- Body of a stretcher's foot-pumped jack: it joins cylinder, pump and valves, and hangs under two frame rails.
- Depths are from the rails' undersides, offsets from the vertical lift axis.
- Rails 45 mm wide at ±53 mm; four 1/4 inch bolts at ±92 x ±12.7 mm.
- Pressure tube: M33 x 1.5, 31 mm nose, bottoms at 26 mm.
- Reservoir tube: 50.5 mm, seats at 2 mm; two dowels, 3 mm, at radius 23.4 mm.
- Horizontal pump, 15 mm deep, 42 mm aside: M22 x 1.5 sleeve; the plunger ends 16.9 mm past the lift axis.
- Release pin opposite: M12 x 1 gland.
- Four valves, placed freely: M10 x 1 seats, M12 x 1 plugs. One M16 x 1 regulator.
- Drip tray below: on the release valve's side it catches out to 42.7 mm.
- Oil at 99 bar; 5 kN down, also through the piston's 9 mm pad.
- 4,000 a year.

Wings, rail channels and body run straight through, so an extruded 6061-T6 profile gives the outline. It is sawn to 76.2 mm and milled from five sides. The channels are 46 mm wide and 8 mm deep.

The load hangs on the wings. Half of 5 kN acts 35 mm from the body, where 11 mm of metal is left under the channel: 87.5 N m on 1,537 mm³ is 57 MPa.

Long drillings join the ports, and five reamed mouths take expander plugs. The pump chamber is fed at its bottom and emptied at its crown, so air leaves first. Valve ports have spot faces that centre their copper rings.

The release pin and its valve share one line through the block, so the pin pushes the ball directly.

The relief gallery passes under the cylinder floor with 2.25 mm of metal above it. The piston's pad stands there when the jack is down, so this spot needs a 5 kN proof test.

The model, in CadQuery:

```python
"""Base. +x is up, along the lift axis; x = 0 is the front face, 8 mm above the rails' undersides. z runs along the rails, so "top" and "bottom" are the sawn ends."""

import cadquery as cq
from math import radians, tan

PUMP_STROKE = 30
LEAD_IN, EDGE = 0.5, 0.3
REAM_STOCK, REAM_CLEAR = 0.2, 0.6
POINT = 1 / tan(radians(59))  # length of a 118 degree drill point for each mm of radius
CORE = {6: 5, 8: 6.8, 12: 11, 14: 12.5, 22: 20.5, 33: 31.5}  # tap drills
BASE_W, BASE_H, BASE_T = 203.2, 76.2, 50.8
WING_T, BODY_W, PAD_W = 19, 114, 60
CHANNEL_W, CHANNEL_DEPTH, CHANNEL_R = 46, 8, 4
WING_R, BODY_R, PROFILE_R = 6, 3, 0.8
BOLT_HOLE, BOLT_Y, BOLT_Z = 7, 92, 12.7
BOLT_HOLES = [(j * BOLT_Y, k * BOLT_Z) for j in (-1, 1) for k in (1, -1)]
SEAT_D = 50.6
SEAT_DEPTH = 10
SEAT_CHAMFER = 0.8
SEAT_GROOVE_D, SEAT_GROOVE_AT = 53.6, 2.2  # for O-ring 50.5 x 2
LARGE_GROOVE = 3
SMALL_GROOVE = 2
DOWEL_D, DOWEL_L, DOWEL_PROUD, DOWEL_R = 3, 8, 2.5, 23.4  # two dowels clock the reservoir tube, either way round
BARREL_D = 33
NOSE_D = 31
SOCKET_FLOOR, SOCKET_THREAD, SOCKET_CORE = 34, 13.5, 16
NOSE_GROOVE_D, NOSE_GROOVE_AT = 33.3, 4  # for O-ring 31 x 1.5, from the tube's end
PUMP_X, PUMP_Y = -23, -42
SLEEVE_THREAD = 22
SNAP_WIRE = 1
SNAP_GROOVE = 1.1
PLUNGER_HEEL = 3
SLEEVE_ROOM, SNAP_AT = 6, 0.6  # the chamber runs on into the sleeve, whose cone stops the plunger's snap ring and presses it into its groove
PUMP_PORT, PUMP_TAP, CHAMBER_D = 29.5, 27.2, 15.5
COPPER_RINGS = {12: (16, 1.5), 16: (20, 1.5)}  # DIN 7603 A, bore: outside and thickness
SPOT_FACE, SPOT_PLAY = 0.8, 0.5  # each ring is centred in a machined recess
SLEEVE_Z = BASE_H / 2 - PUMP_PORT + COPPER_RINGS[16][1]
SNAP_Z = SLEEVE_Z + SLEEVE_ROOM - SNAP_AT
PLUNGER_Z = SNAP_Z - SNAP_WIRE / 2 + SNAP_GROOVE - PLUNGER_HEEL
CHAMBER_DEPTH = BASE_H / 2 - PLUNGER_Z + PUMP_STROKE
GALLERY_X, CROWN_X = -38.5, -17.5  # the plane of the cross drillings, and the outlet's way along the crown
PORT_D, WAY_D, SUCTION_D, GALLERY_STEP = 4.5, 4, 5, 44
INLET_Y, SUCTION_Y, SUCTION_DEPTH = -24, -21.7, 12
DESCENT_Z, DELIVERY_Z, LINK_Z = -25, -9.5, -22.5
DRAIN_Y, DRAIN_Z, RELIEF_DRAIN_Y, RELIEF_DRAIN_TILT, RELIEF_DRAIN_L = 15, 14, 20.5, 25, 30
STRAINER_D = 6
STRAINER_L = 5
EXPANDER_D = 6
EXPANDER_L = 6.5
VALVE_THREAD, VALVE_PITCH, VALVE_TAP, VALVE_ROOM = 12, 1, 8.5, 14.5  # M12 x 1, and the depth of the seat's face
INSERT_THREAD = 10
INSERT_L = 10.5
INSERT_TAP = 5.3
INSERT_CORE = 6.8
INSERT_NOSE_D = 8
INSERT_LEAD = 0.4
RELIEF_ROOM, RELIEF_TAP = 28, 20.5  # the thread runs on past the adjuster's whole range
RELEASE_Y, WELL_D, WELL_DEPTH = -PUMP_Y, 25.4, 5.2  # the well takes a 17 mm socket
LOWER_WELL = 3  # the release valve's plug is sunk, to stay over the tray
GLAND_THREAD = 12
GLAND_SHANK = 11.5
GLAND_TAP = 10.5
PIN_FREE = 1
PIN_FLANGE = 1.5
PIN_ROOM_D = 8.5
PIN_ROOM_DEPTH = 45
RELEASE_LIFT = 1  # the pin's flange stops it before the ball meets its plug
PIN_TRAVEL = PIN_FREE + RELEASE_LIFT
GLAND_Z = BASE_H / 2 - WELL_DEPTH - SPOT_FACE + COPPER_RINGS[12][1]
PIN_STOP_DEPTH = BASE_H / 2 - GLAND_Z + GLAND_SHANK + PIN_FLANGE + PIN_TRAVEL
REGULATOR_THREAD = 16
REGULATOR_TAP, REGULATOR_ROOM, REGULATOR_DRILL, REGULATOR_DEPTH = 9, 18, 13.5, 30  # its cavity
CAGE_D = 14


def front(y, z, depth=0):
    return cq.Location((-depth, y, z), (0, 1, 0), 90)


def rear(y, z):
    return cq.Location((-BASE_T, y, z), (0, 1, 0), -90)


def top(y):
    return cq.Location((PUMP_X, y, BASE_H / 2))


def bottom(x, y):
    return cq.Location((x, y, -BASE_H / 2), (1, 0, 0), 180)


def far_side(z):
    return cq.Location((GALLERY_X, BODY_W / 2, z), (1, 0, 0), -90)


def sunk(port, depth):
    return port * cq.Location((0, 0, -depth))


def inward(port, depth):
    return sunk(port, depth) * cq.Location((0, 0, 0), (1, 0, 0), 180)


CYLINDER = front(0, 0)
DOWELS = [front(0, side * DOWEL_R, SEAT_DEPTH) for side in (-1, 1)]
SUCTION = front(SUCTION_Y, 0, SEAT_DEPTH)
DRAIN = front(DRAIN_Y, DRAIN_Z, SEAT_DEPTH)
RELIEF_DRAIN = front(RELIEF_DRAIN_Y, 0, SEAT_DEPTH) * cq.Location((0, 0, 0), (1, 0, 0), RELIEF_DRAIN_TILT)
DELIVERY = front(0, DELIVERY_Z, SOCKET_FLOOR)
PUMP, RELEASE, RELEASE_BELOW = top(PUMP_Y), top(RELEASE_Y), bottom(PUMP_X, RELEASE_Y)
CROWN = cq.Location((CROWN_X, PUMP_Y, BASE_H / 2 - CHAMBER_DEPTH))
GLAND = sunk(RELEASE, WELL_DEPTH + SPOT_FACE)
INLET, OUTLET = sunk(rear(INLET_Y, 0), SPOT_FACE), sunk(rear(PUMP_Y, DESCENT_Z), SPOT_FACE)
RELEASE_VALVE = sunk(RELEASE_BELOW, LOWER_WELL + SPOT_FACE)
RELIEF, REGULATOR = sunk(far_side(0), SPOT_FACE), sunk(far_side(DESCENT_Z), SPOT_FACE)
CHECK_VALVES = [INLET, OUTLET, RELEASE_VALVE]
NOSE_WAYS = [  # from under a seat: mouth and depth
    (INLET, VALVE_ROOM + INSERT_L + WAY_D),  # to the suction port
    (OUTLET, BASE_T + CROWN_X - SPOT_FACE),  # to the chamber's crown
    (RELEASE_VALVE, VALVE_ROOM + INSERT_L + WAY_D),  # to the release pin's room
]
GALLERIES = [  # from the relief valve to the pump, and from the regulator to the outlet valve, each in two steps: start, diameter and depth
    step for floor in (sunk(RELIEF, RELIEF_ROOM + INSERT_L), sunk(REGULATOR, REGULATOR_DEPTH))
    for step in ((floor, PORT_D, GALLERY_STEP), (sunk(floor, GALLERY_STEP), WAY_D, floor.toTuple()[0][1] - GALLERY_STEP - PUMP_Y))
]
CROSS_HOLES = [  # mouth, diameter and depth; each is shut by an expander plug
    (rear(PUMP_Y, 0), PORT_D, BASE_T + PUMP_X - CHAMBER_D / 4),  # pump's gallery to the chamber
    (front(RELEASE_Y, LINK_Z, CHANNEL_DEPTH), WAY_D, -GALLERY_X - CHANNEL_DEPTH - REGULATOR_THREAD / 4),  # regulator to release ball
    (rear(RELEASE_Y, DRAIN_Z), WAY_D, BASE_T + PUMP_X),  # release pin's room to the return
    (far_side(DRAIN_Z), PORT_D, BODY_W / 2 - DRAIN_Y),  # return to the drain
    (bottom(GALLERY_X, 0), PORT_D, BASE_H / 2 + DELIVERY_Z),  # outlet's gallery to the cylinder's floor
]


def turned(*corners):
    """A solid of revolution about z, from the (diameter, z) corners of its section."""
    outline = cq.Workplane("XZ").polyline([(d / 2, z) for d, z in corners]).close()
    return outline.revolve(360, (0, 0, 0), (0, 1, 0)).val()


def drill(d, depth, flat=False):
    """A hole down z, with a drill's point under its full depth."""
    return turned((0, 0), (d, 0), (d, -depth), (0, -depth - (0 if flat else d / 2 * POINT)))


def countersink(d, size=LEAD_IN, at=0):
    return turned((0, at), (d + 2 * size, at), (d, at - size), (0, at - size))


def groove(d, z, width):
    return turned((0, z), (d, z), (d, z + width), (0, z + width))


def base_block():
    lip = PAD_W / 2 + CHANNEL_W
    half = [
        (0, PAD_W / 2, PROFILE_R), (-CHANNEL_DEPTH, PAD_W / 2, CHANNEL_R), (-CHANNEL_DEPTH, lip, CHANNEL_R), (0, lip, PROFILE_R),
        (0, BASE_W / 2, PROFILE_R), (-WING_T, BASE_W / 2, PROFILE_R), (-WING_T, BODY_W / 2, WING_R), (-BASE_T, BODY_W / 2, BODY_R),
    ]
    corners = half + [(x, -y, r) for x, y, r in reversed(half)]
    block = (
        cq.Workplane("XY", origin=(0, 0, -BASE_H / 2))
        .polyline([(x, y) for x, y, r in corners]).close()
        .extrude(BASE_H)
    )
    for x, y, r in corners:
        block = block.edges(cq.selectors.NearestToPointSelector((x, y, 0))).fillet(r)
    return block


def press_seat(d, depth):
    """A reamed blind hole, with the drilled hole under it."""
    return [
        drill(d, depth, flat=True),
        drill(d - REAM_STOCK, depth + REAM_CLEAR),
        countersink(d, EDGE),
    ]


def ledge_seat(d, depth):
    """A reamed hole with a flat floor, for a part that bottoms in it."""
    return [
        drill(d, depth - REAM_CLEAR, flat=True),
        drill(d - REAM_STOCK, depth, flat=True),
    ]


def plug_port(thread, tap):
    """The spot face over a port, and its thread."""
    return [
        groove(COPPER_RINGS[thread][0] + SPOT_PLAY, 0, SPOT_FACE),
        drill(thread, tap, flat=True),
        countersink(thread, EDGE),
    ]


def valve_cavity(tap, room):
    """The plug's thread, the ball's room, and under it the seat's thread and sealing bore."""
    return [
        *plug_port(VALVE_THREAD, tap),
        drill(VALVE_THREAD - VALVE_PITCH, room - LEAD_IN),
        drill(INSERT_THREAD, room + INSERT_TAP, flat=True),
        drill(INSERT_THREAD - VALVE_PITCH, room + INSERT_CORE, flat=True),
        countersink(INSERT_NOSE_D, INSERT_LEAD, -room - INSERT_CORE),
        *ledge_seat(INSERT_NOSE_D, room + INSERT_L),
    ]


def machine(body, ports, *tools):
    """Cut each tool into the body at each port."""
    for tool in tools:
        for port in ports:
            body = body.cut(tool.moved(port))
    return body


base = base_block()
base = machine(
    base, [front(y, z) for y, z in BOLT_HOLES],
    drill(BOLT_HOLE, WING_T + 1),
    countersink(BOLT_HOLE, EDGE),
)
base = machine(base, [inward(front(y, z), WING_T) for y, z in BOLT_HOLES], countersink(BOLT_HOLE, EDGE))

# Seat of the outer tube and socket of the pressure tube
base = machine(
    base, [CYLINDER],
    drill(SEAT_D, SEAT_DEPTH, flat=True),
    countersink(SEAT_D, SEAT_CHAMFER),
    groove(SEAT_GROOVE_D, -SEAT_GROOVE_AT - LARGE_GROOVE, LARGE_GROOVE),
    drill(BARREL_D, SEAT_DEPTH + SOCKET_THREAD, flat=True),
    countersink(BARREL_D, EDGE, -SEAT_DEPTH),
    drill(CORE[BARREL_D], SEAT_DEPTH + SOCKET_CORE, flat=True),
    drill(NOSE_D, SOCKET_FLOOR, flat=True),
    countersink(NOSE_D, (CORE[BARREL_D] - NOSE_D) / 2, -SEAT_DEPTH - SOCKET_CORE),
    groove(NOSE_GROOVE_D, NOSE_GROOVE_AT - SOCKET_FLOOR, SMALL_GROOVE),
)
base = machine(base, DOWELS, *press_seat(DOWEL_D, DOWEL_L - DOWEL_PROUD))
base = machine(base, [SUCTION], *press_seat(STRAINER_D, STRAINER_L), drill(SUCTION_D, SUCTION_DEPTH))
base = machine(base, [DRAIN], drill(PORT_D, -GALLERY_X - SEAT_DEPTH))
base = machine(base, [sunk(RELIEF_DRAIN, -WAY_D / 2)], drill(WAY_D, RELIEF_DRAIN_L + WAY_D / 2))
base = machine(base, [DELIVERY], drill(PORT_D, -GALLERY_X - SOCKET_FLOOR))

# Pump port and chamber
base = machine(
    base, [PUMP],
    drill(SLEEVE_THREAD, PUMP_TAP, flat=True),
    countersink(SLEEVE_THREAD, EDGE),
    drill(CORE[SLEEVE_THREAD], PUMP_PORT, flat=True),
    drill(CHAMBER_D, CHAMBER_DEPTH, flat=True),
)
base = machine(base, [CROWN], drill(WAY_D, BASE_H / 2 - CHAMBER_DEPTH - DESCENT_Z))

# Wells, thread and spring room of the release pin
for mouth, depth in ((RELEASE, WELL_DEPTH), (RELEASE_BELOW, LOWER_WELL)):
    base = machine(base, [mouth], drill(WELL_D, depth, flat=True), countersink(WELL_D, EDGE))
base = machine(base, [GLAND], *plug_port(GLAND_THREAD, GLAND_TAP))
base = machine(
    base, [RELEASE],
    drill(CORE[GLAND_THREAD], PIN_STOP_DEPTH, flat=True),
    drill(PIN_ROOM_D, PIN_ROOM_DEPTH, flat=True),
)

# Valves and regulator
base = machine(base, CHECK_VALVES, *valve_cavity(VALVE_TAP, VALVE_ROOM))
base = machine(base, [RELIEF], *valve_cavity(RELIEF_TAP, RELIEF_ROOM))
base = machine(
    base, [REGULATOR],
    *plug_port(REGULATOR_THREAD, REGULATOR_TAP),
    drill(REGULATOR_THREAD - VALVE_PITCH, REGULATOR_ROOM, flat=True),
    countersink(CAGE_D, INSERT_LEAD, -REGULATOR_ROOM),
    drill(CAGE_D, REGULATOR_DEPTH - REAM_CLEAR, flat=True),
    drill(REGULATOR_DRILL, REGULATOR_DEPTH),
)

# Galleries and cross holes
for mouth, depth in NOSE_WAYS:
    base = machine(base, [mouth], drill(WAY_D, depth))
for start, d, depth in GALLERIES:
    base = machine(base, [start], drill(d, depth))
for mouth, d, depth in CROSS_HOLES:
    base = machine(
        base, [mouth],
        *ledge_seat(EXPANDER_D, EXPANDER_L),
        countersink(EXPANDER_D, EDGE),
        drill(d, depth),
    )

result = base
```
